The last gear pair in a robot's wrist turns the tool flange. This is its driving gear.

- Distances run forward from the gearhead's front face.
- Gearhead shaft: 8.01 mm, for a press fit, from 1 to 22 mm, with a 2 mm wide key from 4 to 20 mm.
- Needle rollers with no inner ring, for a 14 mm track, from 0 to 16 mm.
- Driven wheel: module 1, 70 teeth, 20°, centre distance 44 mm, from 23.5 to 32 mm. A sprung anti-backlash wheel of the same teeth lies at 19.5 to 23.5 mm.
- Housing bore: 21 mm, from 16 to 32.5 mm.
- Tooth force 571 N at peak, and 94 N more on the driven wheel from the anti-backlash springs; about 410 rpm; reversing; in grease.
- Needed: 500 a year.

The centre distance fixes 18 teeth, just above the 17 below which a 20° tooth is undercut. Teeth and roller track both need a hard skin over a tough core, so the gear is 16MnCr5, turned, broached, hobbed and case-hardened.

The teeth are 12 mm long, from 19 to 31 mm. They cover the whole sprung wheel and 7.5 mm of the driven one. On that width, with the springs' push, bending is (571 + 94) / (7.5 × 1 × 0.31) = 286 MPa at peak.

Behind them a 13.98 mm shank is the rollers' inner track, ground after hardening. It is thinner than the 15.5 mm root circle, so the hob runs out over it freely. The keyway runs the full length for broaching, and leaves 2 mm of shank above it. The bore is ground to 8 mm, 0.01 mm under the shaft, and this press fit holds the gear endways. The 19.9 mm tips clear the housing by 0.55 mm.

The model, in build123d:

```python
"""T pinion. z runs forward; the gearhead's front face is at z = 92."""

import math
from collections import namedtuple
from build123d import *

Z = Vector(0, 0, 1)
CUT = Mode.SUBTRACT
PITCH = {3: 0.5, 4: 0.7, 5: 0.8, 6: 1, 8: 1.25, 10: 1.5, 12: 1.75, 16: 2}
LEAD_IN = 0.5
POINT = 0.3  # a 118 degree drill's point, in diameters
Flat = namedtuple("Flat", "face size stock r bore", defaults=(4, 12, 0))  # a round or rectangular patch faced down to the plane
Seat = namedtuple("Seat", "face d depth core fit lead", defaults=(0, True, True))  # a round pocket; core: what is open already; lead: a fit's edge is chamfered
Spigot = namedtuple("Spigot", "face d height field")  # a round boss left standing on a faced field
Pocket = namedtuple("Pocket", "face size depth r")  # a rectangular pocket with corners of radius r
Turned = namedtuple("Turned", "outer inner edge", defaults=((), LEAD_IN))  # (diameter, z) from the low end up


def polar(r, angle):
    return r * math.cos(math.radians(angle)), r * math.sin(math.radians(angle))


def steps(z, *lands):
    """A stepped profile from z upward: each land is (diameter, z at which it ends)."""
    starts = [z, *(end for _, end in lands)]
    return [p for (d, end), start in zip(lands, starts) for p in ((d, start), (d, end))]


def contour(t):
    """The closed half section (radius, z) of a turned piece, with its square outer edges chamfered."""
    inner = t.inner or [(0, t.outer[0][1]), (0, t.outer[-1][1])]
    loop, out = [Vector(d / 2, z) for d, z in (*t.outer, *inner[::-1])], []
    for a, b, c in zip([loop[-1], *loop], loop, [*loop[1:], loop[0]]):
        u, v = (b - a).normalized(), (c - b).normalized()
        edge = min(t.edge, 0.4 * (b - a).length, 0.4 * (c - b).length)
        out += [b - u * edge, b + v * edge] if b.X > 0 and edge >= 0.2 and u.cross(v).Z > 0.95 else [b]
    return [(round(p.X, 4), round(p.Y, 4)) for p in out]


def outline(plane, points):
    """A sketch through points (u, v) or (u, v, corner radius)."""
    corners = [p[:2] for p in points]
    area = sum(a[0] * b[1] - a[1] * b[0] for a, b in zip(corners, corners[1:] + corners[:1]))
    with BuildSketch(plane) as sketch:
        Polygon(*corners[::1 if area > 0 else -1], align=None)
        for p in points:
            if len(p) > 2:
                fillet(sketch.vertices().sort_by_distance((p[0], p[1], 0))[0], p[2])
    return sketch.sketch


def spin(points, plane=Plane.XY, mode=Mode.ADD):
    """Revolves (radius, height[, corner radius]) about the plane's normal."""
    side = Plane(plane.origin, x_dir=plane.x_dir, z_dir=-plane.y_dir)
    revolve(outline(side, points), Axis(plane.origin, plane.z_dir), mode=mode)


def rod(plane, d, z0, z1, at=((0, 0),), mode=Mode.ADD):
    with BuildSketch(plane.offset(z0)) as sketch:
        with Locations(*at):
            Circle(d / 2)
    extrude(sketch.sketch, z1 - z0, mode=mode)


def pad(plane, w, h, z0, z1, r=0, at=((0, 0),), mode=Mode.ADD):
    with BuildSketch(plane.offset(z0)) as sketch:
        with Locations(*at):
            RectangleRounded(w, h, r) if r else Rectangle(w, h)
    extrude(sketch.sketch, z1 - z0, mode=mode)


def tap_drill(h):
    """Diameter and depth to which a hole is drilled."""
    pitch = h.pitch or PITCH.get(h.d)
    return (round((h.d - pitch) * 20) / 20, h.drilled or h.depth + 2 * pitch) if h.kind == "tap" else (round(h.d - 0.2, 1), h.depth + 1) if h.kind == "ream" else (h.d, h.depth)


def machine(*features):
    """Cuts machined features into the part that is being built."""
    for f in features:
        if isinstance(f, Flat) and isinstance(f.size, tuple):
            pad(f.face, *f.size, 0, f.stock, f.r, mode=CUT)
        elif isinstance(f, Flat):
            rod(f.face, f.size, 0, f.stock, mode=CUT)
        elif isinstance(f, Seat):
            r = f.d / 2
            spin([(0, -f.depth), (r, -f.depth), *([(r, -LEAD_IN), (r + LEAD_IN, 0)] if f.fit and f.lead else [(r, 0)]), (0, 0)], f.face, CUT)
        elif isinstance(f, Pocket):
            pad(f.face, *f.size, -f.depth, 0, f.r, mode=CUT)
        elif isinstance(f, Spigot):
            r = f.d / 2
            spin([(r, 0), (f.field / 2, 0), (f.field / 2, f.height), (r - LEAD_IN, f.height), (r, f.height - LEAD_IN)], f.face, CUT)
        else:
            d, depth = tap_drill(f)
            points = [(0, -depth - POINT * d), (d / 2, -depth), *([(d / 2, -f.depth), (f.d / 2, -f.depth)] if d < f.d else []), (f.d / 2, 0)]
            points += [(f.spot[0] / 2, 0), (f.spot[0] / 2, f.spot[1]), (0, f.spot[1])] if f.spot else [(0, 0)]
            with BuildPart(mode=Mode.PRIVATE) as hole:
                spin(points)
            add([f.face.location * Pos(*p) * hole.part for p in f.at], mode=CUT)


Gear = namedtuple("Gear", "module teeth z0 z1")
BACKLASH = 0.06  # of the module, on each wheel


def tooth_outline(module, teeth, backlash=BACKLASH):
    """The outline of a 20 degree involute wheel, a tooth on +x."""
    pitch_r = module * teeth / 2
    base, tip, root = pitch_r * math.cos(math.radians(20)), pitch_r + module, pitch_r - 1.25 * module
    involute = lambda r: math.degrees(math.tan(a := math.acos(min(base / r, 1))) - a)
    half = lambda r: 90 / teeth - math.degrees(backlash / teeth) + involute(pitch_r) - involute(r)
    foot, edges = max(base, root), []
    for k in range(teeth):
        at = lambda r, side, k=k: Vector(*polar(r, 360 * k / teeth + side * half(r)))
        for side in (-1, 1):
            edges.append(Edge.make_three_point_arc(at(foot, side), at((foot + tip) / 2, side), at(tip, side)))
            if foot > root:
                edges.append(Edge.make_line(at(root, side), at(foot, side)))
        edges += [Edge.make_line(at(tip, -1), at(tip, 1)), Edge.make_line(at(root, 1), at(root, -1, k + 1))]
    return Wire.combine(edges)[0]


def cut_teeth(g):
    gaps = Face(Wire.make_circle(g.module * (g.teeth / 2 + 3)), [tooth_outline(g.module, g.teeth)])
    extrude(Pos(0, 0, g.z0) * gaps, g.z1 - g.z0, dir=Z, mode=CUT)


def tip_d(g):
    """A gear blank is turned a little under the tip circle."""
    return g.module * (g.teeth + 2) - 0.1


T_PINION = Gear(1, 18, 111, 123)
NEEDLE_BORE = 14
KEY_8 = (2, 5)
T_PINION_BLANK = Turned(steps(93, (NEEDLE_BORE - 0.02, T_PINION.z0), (tip_d(T_PINION), T_PINION.z1)), steps(93, (8, T_PINION.z1)), 0.3)


def round_piece(shape, *features, gear=None, keyway=None, groove=None):
    with BuildPart() as part:
        spin(contour(shape))
        if gear:
            cut_teeth(gear)
        if groove:
            d, z0, z1 = groove
            spin([(d / 2, z0), (d, z0), (d, z1), (d / 2, z1)], mode=CUT)
        if keyway:
            width, floor = keyway
            pad(Plane.XY, floor, width, shape.outer[0][1], shape.outer[-1][1], at=[(floor / 2, 0)], mode=CUT)
        machine(*features)
    return part.part


result = round_piece(T_PINION_BLANK, gear=T_PINION, keyway=KEY_8)
```
